The plough has two hydraulic cylinders, and each has an eye at both ends: 2,000 eyes a year. All four are to be the same.

- Each turns on a 40 mm pin, between faces at least 45 mm apart.
- Two bought hardened bushes run on the pin, 50 mm outside and 20 mm long, one flush with each face of the eye.
- The eye joins a round steel end, square to the pin: 40 mm on both cylinder caps and one piston rod, 42 mm on the other rod. That end's face lies 32 mm from the pin's axis. The rods' ends are bevelled to 28 mm at that face for the weld; the caps' ends are not.
- The cylinder pushes with 90 kN and pulls with 68 kN.
- The joint is greased by a nipple with an M10 x 1 thread, on the side away from the cylinder.
- Dust, mud and washing water reach it.

A short ring of S355 suits the load and can be welded to the cylinder. It is bored and parted from thick tube, 76 mm outside and 44 mm wide, with a 50 mm bore for the bushes. The two bushes fill 40 mm and leave a 4 mm gap between them, where the grease enters and spreads.

In a pull the ring's two sides carry the force: 68,000 / (2 x 13 x 44) = 59 MPa.

One side is milled flat, 32 mm from the axis. The flat is 41 mm across, so the face of each end stands on it fully. But a fillet weld round a 40 mm end has only 2 mm of room at the eye's two faces. An all-round fillet of that size would be stressed to 68,000 / (pi x 40 x 1.4) = 387 MPa in a pull, which is too much. The rods' bevels take a groove weld 6 mm deep instead: 68,000 / (pi / 4 x (40² - 28²)) = 106 MPa. The caps' ends must be bevelled to 28 mm in the same way before they are welded, and no weld may stand proud of the eye's faces. The M10 x 1 hole lies opposite, clear of the weld, and opens into the gap between the bushes. The outer edges have 2 mm chamfers.

The model, in FreeCAD:

```python
"""Cylinder eye."""

import FreeCAD as App
import Part
from FreeCAD import Vector

EYE, EYE_BORE, EYE_WIDTH, EYE_FLAT = 76, 40, 44, 32
LINERS = {25: (30, 20), 30: (38, 30), 40: (50, 20), 50: (60, 40), 70: (80, 60)}  # for each pin: outside, length; DIN 1498 from 30 up
GREASE_THREAD = (10, 9)

nipple = Vector(0, -EYE / 2, 0)  # where it takes its nipple

eye = Part.makeCylinder(EYE / 2, EYE_WIDTH, Vector(0, 0, -EYE_WIDTH / 2))
eye = eye.makeChamfer(2, [e for e in eye.Edges if isinstance(e.Curve, Part.Circle)])

bore = Part.makeCylinder(LINERS[EYE_BORE][0] / 2, EYE_WIDTH + 2, Vector(0, 0, -EYE_WIDTH / 2 - 1))
flat = Part.makeBox(EYE, EYE / 2, EYE, Vector(-EYE / 2, EYE_FLAT, -EYE / 2))
grease_hole = Part.makeCylinder(GREASE_THREAD[0] / 2, EYE / 2, nipple, Vector(0, 1, 0))

result = eye.cut(bore).cut(flat).cut(grease_hole).removeSplitter()
Part.show(result)
```
